A small lining is needed in the aluminium cover of an air cylinder, so that a hard-chromed rod, 24.94 mm across, can never rub on the cover's own 25.4 mm bore. It goes into a seat 28 mm across and 4.7 mm deep next to the rod seal, in air at up to 1 MPa and with 30 mm strokes at up to 200 mm/s. Other bearings guide the cylinder to within 0.02 mm of centre and should keep all normal side load; yearly need 2,000.

The bush is a safeguard, touched only when the main bearings wear or tilt, so it must run against chrome with little grease. Phosphor bronze does that, and a short ring turned from bronze tube is simple to make.

It is 28.06 mm outside for a press fit in the 28 mm seat, and 4 mm long, so it ends below the mouth of the seat. The bore is turned to 25.2 mm and closes by about 0.05 mm when pressed in. That leaves (25.15 − 24.94) / 2 = 0.1 mm all round the rod. This is five times the play of the main bearings, so they keep the side load, yet it is less than half the cover's own 0.23 mm. Both outer edges are broken for pressing in, and one edge of the bore for the rod.

The part in CadQuery (millimetres):

```python
"""Rod bush."""

import cadquery as cq

EDGE = 0.3  # broken edges
PRESS = 0.03  # interference of the press fit per side, so 0.06 on the diameter
ROD_BUSH_D = 28
ROD_BUSH_L = 4
ROD_BUSH_BORE = 25.2  # closes by about 0.05 as it is pressed in, and still leaves side loads to the main bearings

bore = ROD_BUSH_BORE
outside = ROD_BUSH_D + 2 * PRESS
length = ROD_BUSH_L

bush = (
    cq.Workplane("XY")
    .circle(outside / 2)
    .extrude(length)
    .edges("%CIRCLE")
    .chamfer(EDGE)
    .faces(">Z")
    .workplane()
    .hole(bore)
    .faces("<Z")
    .edges(cq.selectors.RadiusNthSelector(0))
    .chamfer(EDGE)
)

result = bush
```
